Two pumps on top of a pool robot need a cover that feeds them water from below and lets each blow out at its own end, in sun and chlorinated water. From the centre of its seat, an oval recess of 137 x 208 mm, the pumps' 28 x 16 mm outlets lie in the middle of each end, 20 to 36 mm up, and their 28 mm inlets face upward at (16, -34) and (-16, 34), 38 mm up, while screws come from below through cups 8 mm deep and 7 mm wide at (±48, ±80) and (0, -94). Each outlet has a flap 40 mm wide and 4 mm thick that hangs 38 mm down from a 2 mm pin with a knurl at one end, 70 mm from the centre and 46 mm up, leans out by 20° when shut and swings up by 80°; a handle to lift the robot by passes 74 mm above the seat, with its legs 68 mm to each side at 45 mm up, and 50,000 covers are needed a year.

The inlets set the height. Over them the roof leaves about 12 mm, so water reaches each 28 mm eye through pi x 28 x 12 = 1,060 mm², against 616 mm² in the eye itself. The ridge on top then ends 59 mm above the seat, which leaves 15 mm under a handle at 74 mm. That is too tight for fingers, which need about 35 mm. The roof could drop only 5 mm before the way in, pi x 28 x 7 = 616 mm², is as narrow as the eye, so I ask the handle's designer to raise it by 20 mm, to 94 mm above the seat, which gives the fingers 94 - 59 = 35 mm. Its legs grow longer but stay as far apart, so the cover keeps its shape; the robot becomes 20 mm taller.

The end walls lean by 20° like the flaps, and a flat land round each outlet gives the flap its seat. Two lugs hold each pin in 1.98 mm holes, a light press, with the knurl to keep it from working out, and leave 0.5 mm on each side of the flap at the pin. A level edge behind the pin stops its heel when it is open.

The flared skirt fills the recess, and its rim is chamfered to clear the rounded corner there. Five bosses reach down into the cups. A 5 mm hole near the top lets air out as the robot sinks.

I mould it in ASA for the sun, with 3 mm walls. End slides form the outlets, side slides the pin holes.

The model, in build123d:

```python
"""Pod cap. z = 0 lies 79 mm below the seat, which is at LEDGE_Z; the nose is at -y."""

import math
from functools import cache
from build123d import *

CUT, KEEP = Mode.SUBTRACT, Mode.INTERSECT
SIDES = (1, -1)
ENDS = (0, 180)  # nose and tail, right and left: the same feature turned about z
DRAFT = 0.7
INSIDE_R = 0.5
BOSS_D = 6.5
PILOT_D = 2.4
SCREW_L = 9.5
LEDGE_Z = 79
CAP_SCREW_X, CAP_SCREW_Y, CAP_NOSE_SCREW_Y, CUP_Z, CUP_FLOOR = 48, 80, -94, 69, 2
VENT_D = 5
CAP_WALL, CAP_LEAN, CAP_FOOT_Z, CAP_TOP_Z = 3, 20, 86, 136
SKIRT_ROWS = ((81.5, (68, 103, 103, 28, 899)), (83.6, (67.4, 89.5, 99, 28, 750)), (CAP_FOOT_Z, (66.9, 81.8, 95, 28, 600)))
CAP_LEAD_IN = 0.8  # the rim clears the rounded corner of its seat in the shell
CAP_SIDE_LEAN, CROWN_R_LONG, CROWN_R_CROSS = 3, 170, 600
SHOULDER_X, SHOULDER_FALL = 52, 26
RIDGE_Z, RIDGE_W, RIDGE_L, RIDGE_END_Y, RIDGE_END_Z = 138, 11, 56, 64.5, 124.6
RIDGE_FLANK = ((14, 2.6), (28, 5.8))  # x and fall
HINGE_Y, HINGE_Z, FLAP_OPEN = 70, 125, 80
FLAP_W = 40
FLAP_T = 4
HEEL_AT, HEEL_R, HEEL_TURN = 3, 0.7, 58  # the heel that ends the flap's swing
HINGE_GAP = 0.3
HINGE_LUG_T = 2.2
HINGE_LUG_H = 17
HINGE_HOLE = 1.98
OUTLET_W = 28
VENT_Y = 31.5  # lets the air out from under the cap
TURRET_PLAN, DECK_Z = (56, 58, 28), 99
SCROLL_Z = 115
SCROLL_WALL = 2


def tan(degrees):
    return math.tan(math.radians(degrees))


def both_ends(*shapes):
    return [Rot(0, 0, turn) * shape for turn in ENDS for shape in shapes]


def oval_arcs(plan, z, inset):
    half_x, half_y, end, corner, side = (size - inset for size in plan)
    end_at, side_at = Vector(0, half_y - end), Vector(half_x - side, 0)
    span = side_at - end_at
    along = ((end - corner) ** 2 - (side - corner) ** 2 + span.length**2) / (2 * span.length)
    way = span.normalized()
    centre = end_at + way * along + Vector(-way.Y, way.X) * math.sqrt((end - corner) ** 2 - along**2) * (1 if way.X - way.Y > 0 else -1)
    to_end, to_side = (centre - end_at).normalized(), (centre - side_at).normalized()
    a, b, c = (centre + v * corner for v in (to_side, (to_side + to_end).normalized(), to_end))
    half = [((a.X, -a.Y), (half_x, 0), (a.X, a.Y)), ((a.X, a.Y), (b.X, b.Y), (c.X, c.Y)), ((c.X, c.Y), (0, half_y), (-c.X, c.Y)), ((-c.X, c.Y), (-b.X, b.Y), (-a.X, a.Y))]
    return [Edge.make_three_point_arc(*((s * x, s * y, z) for x, y in arc)) for s in SIDES for arc in half]


def oval(plan, z, inset=0):
    """A level face of eight tangent arcs."""
    return Face(Wire(oval_arcs(plan, z, inset)))


def rounded(plan, z, inset=0):
    """A level rectangle from its half sizes and corner radius."""
    half_x, half_y, radius = (size - inset for size in plan)
    face = Face.make_rect(2 * half_x, 2 * half_y, Plane.XY.offset(z))
    return face.fillet_2d(radius, face.vertices()) if plan[2] else face


def skin(*faces, smooth=False):
    return Solid.make_loft([face.outer_wire() for face in faces], ruled=not smooth)


def block(x, y, wide, long, root, tip, radius=0, draft=DRAFT, turn=0):
    """A rib, pad or pocket that has its size at the height root and narrows toward tip."""
    plan = (wide / 2, long / 2, radius)
    return Pos(x, y) * Rot(0, 0, turn) * skin(rounded(plan, root), rounded(plan, tip, abs(tip - root) * tan(draft)))


def post(x, y, d, root, tip, draft=DRAFT):
    """A boss or cored hole that has its diameter at the height root and narrows toward tip."""
    high, plane = abs(tip - root), Plane((x, y, root), x_dir=(1, 0, 0), z_dir=(0, 0, tip - root))
    return Solid.make_cone(d / 2, d / 2 - high * tan(draft), high, plane) if draft else Solid.make_cylinder(d / 2, high, plane)


def pilot(x, y, mouth, floor):
    """The cored hole that a tapping screw cuts its thread in."""
    return post(x, y, PILOT_D + 0.1, mouth, floor, 0.55)


def rod(start, way, d, length):
    return Solid.make_cylinder(d / 2, length, Plane(start, z_dir=way))


def level(shape, z):
    """The edges that lie at one height."""
    return shape.edges().filter_by(lambda e: all(abs((e @ t).Z - z) < 0.01 for t in (0, 0.5, 1)))


CAP_SCREWS = [(s * CAP_SCREW_X, t * CAP_SCREW_Y) for s in SIDES for t in SIDES] + [(0, CAP_NOSE_SCREW_Y)]


def cap_plan(z):
    half_x, half_y, *radii = SKIRT_ROWS[-1][1]
    return half_x - (z - CAP_FOOT_Z) * tan(CAP_SIDE_LEAN), half_y - (z - CAP_FOOT_Z) * tan(CAP_LEAN), *radii


def cap_wall(depth, low=CAP_FOOT_Z):
    return skin(*(oval(cap_plan(z), z, depth * 1.05) for z in (low, RIDGE_Z + 2)))


def ridge_section(y, top):
    """The ridge's flat top and hollow flanks."""
    (mid, mid_fall), (edge, fall) = RIDGE_FLANK
    with BuildSketch(Plane.XZ.offset(-y)) as section:
        with BuildLine():
            Line((-RIDGE_W / 2, top), (RIDGE_W / 2, top))
            for s in SIDES:
                ThreePointArc((s * RIDGE_W / 2, top), (s * mid, top - mid_fall), (s * edge, top - fall))
            Polyline((edge, top - fall), (edge, top - fall - 1.5), (-edge, top - fall - 1.5), (-edge, top - fall))
        make_face()
    return section.sketch.face()


def cap_form(depth):
    """The cap's outer form, or the same at a depth under its skin."""
    share, foot = depth / CAP_WALL, CAP_FOOT_Z - 0.8 * depth
    axis_z, top = CAP_TOP_Z - CROWN_R_LONG, CAP_TOP_Z - depth
    axis, knee = Axis((0, 0, axis_z), (1, 0, 0)), (SHOULDER_X - depth / 4, top - SHOULDER_X**2 / (2 * CROWN_R_CROSS))
    with BuildPart() as crown:
        with BuildSketch(Plane.XZ):
            with BuildLine():
                edge = top - 75**2 / (2 * CROWN_R_CROSS)
                ThreePointArc((75, edge), (0, top), (-75, edge))
                Polyline((75, edge), (75, axis_z + 20), (-75, axis_z + 20), (-75, edge))
            make_face()
        revolve(axis=axis, revolution_arc=120)
    with BuildPart() as shoulders:
        with BuildSketch(Plane.XZ):
            fall = tan(SHOULDER_FALL)
            Polygon((knee[0] - 4, knee[1] + 4 * fall), (knee[0] + 20, knee[1] - 20 * fall), (knee[0] + 20, top + 2), align=None)
            mirror(about=Plane.YZ)
        revolve(axis=axis, revolution_arc=60)
    with BuildPart() as form:
        add(cap_wall(depth, foot))
        add(crown.part.rotate(axis, -60), mode=KEEP)
        chamfer(form.edges().filter_by(lambda e: min(v.Z for v in e.vertices()) > foot + 10), 3 - 1.5 * share)
        add(shoulders.part.rotate(axis, -30), mode=CUT)
        # The ridge along the top runs down to each hinge
        run = ((RIDGE_END_Y - depth, RIDGE_END_Z - 0.7 * depth), (RIDGE_L / 2 - 0.2 * depth, RIDGE_Z - depth))
        add(skin(*(ridge_section(-y, z) for y, z in run), *(ridge_section(y, z) for y, z in run[::-1])))
        # The flared skirt
        (edge_z, edge_plan), (mid_z, mid_plan), _ = SKIRT_ROWS
        loft([oval(edge_plan, edge_z - 0.9 * depth, 0.9 * depth), oval(mid_plan, mid_z - 0.9 * depth, 0.95 * depth), oval(cap_plan(foot), foot, depth * 1.05)])
        rim = [(LEDGE_Z - share, 0.9 * depth - 0.1)] if depth else [(LEDGE_Z, CAP_LEAD_IN - 0.1), (LEDGE_Z + CAP_LEAD_IN, -0.1)]
        loft([oval(edge_plan, z, inset) for z, inset in (*rim, (edge_z - 0.9 * depth, 0.9 * depth))], ruled=True)
    return form.part


def flap_place():
    """The nose flap's frame: x is its pin, -z runs down it, -y is its face."""
    return Pos(0, -HINGE_Y, HINGE_Z) * Rot(-CAP_LEAN, 0, 0)


HEEL_STOP_Z = HINGE_Z - HEEL_AT * math.sin(math.radians(FLAP_OPEN + CAP_LEAN - HEEL_TURN)) - HEEL_R
NOZZLE_Y = TURRET_PLAN[1] - 0.1


def outlet_bore():
    """From the scroll out through the cap, flaring a little."""
    high = SCROLL_Z - DECK_Z
    return Pos(0, 0, DECK_Z + high / 2) * Rot(90, 0, 0) * block(0, 0, OUTLET_W, high, NOZZLE_Y, HINGE_Y + 20, INSIDE_R * SCROLL_WALL, -1)


def hinge_bracket():
    """Two lugs, the hood between them, and the land that the flap seats on."""
    half = FLAP_W / 2 + HINGE_GAP
    with BuildPart() as land:
        with BuildSketch(Plane.XZ.offset(-FLAP_T / 2 - 0.05)):
            with Locations((0, -19.5)):
                RectangleRounded(OUTLET_W + 6, 24, 3)
        extrude(amount=-2.2)
    with BuildPart() as bracket:
        with BuildSketch(Plane.YZ) as side:
            top, back, low = HINGE_Z + 3.2, -HINGE_Y + 5.9, HINGE_Z - HINGE_LUG_H
            Polygon((-HINGE_Y - 3.5, low), (-HINGE_Y + 1, low), (back + 0.3, HINGE_Z - 5), (back, top), (-HINGE_Y - 3.1, top), align=None)
            fillet(side.vertices().group_by(Axis.Y)[-1].sort_by(Axis.X)[0], 2.8)
        extrude(amount=half + HINGE_LUG_T + 1, both=True)
        add(block(0, -HINGE_Y, 2 * (half + HINGE_LUG_T + 0.2), 30, low, top + 1, draft=0.6), mode=KEEP)
        add(block(0, -HINGE_Y - 8, 2 * half, 18, low - 1, top + 1, draft=-0.6), mode=CUT)
        add(flap_place() * land.part)
    return bracket.part


@cache
def make_pod_cap():
    half = FLAP_W / 2 + HINGE_GAP
    with BuildPart() as bosses:
        add([post(x, y, BOSS_D + 0.2, CAP_FOOT_Z + 3, CUP_Z + CUP_FLOOR) for x, y in CAP_SCREWS])
        add(cap_form(CAP_WALL / 2).fuse(Solid.make_box(200, 200, 10, Plane((-100, -100, LEDGE_Z - 10)))), mode=KEEP)
    with BuildPart() as room:
        add(cap_form(CAP_WALL))
        fillet(room.edges().filter_by(lambda e: abs(e.center().X) > SHOULDER_X + CAP_WALL and min(v.Z for v in e.vertices()) > SCROLL_Z - 5), INSIDE_R * CAP_WALL)
    with BuildPart() as cap:
        add(cap_form(0))
        fillet(level(cap, CAP_FOOT_Z), INSIDE_R * CAP_WALL)  # where the skirt meets the wall
        add(both_ends(hinge_bracket()))
        add(room.part, mode=CUT)
        add(both_ends(block(0, -HINGE_Y - 2, 2 * half + 0.4, 12, HEEL_STOP_Z, HINGE_Z + 5, draft=-0.6), outlet_bore()), mode=CUT)
        add(both_ends(rod((-30, -HINGE_Y, HINGE_Z), (1, 0, 0), HINGE_HOLE, 60)), mode=CUT)
        add(post(0, VENT_Y, VENT_D, RIDGE_Z - 8, RIDGE_Z, 0), mode=CUT)
        add(bosses.part)
        add([pilot(x, y, CUP_Z + CUP_FLOOR, CUP_Z + SCREW_L + 1) for x, y in CAP_SCREWS], mode=CUT)
    return cap.part


result = make_pod_cap()
```
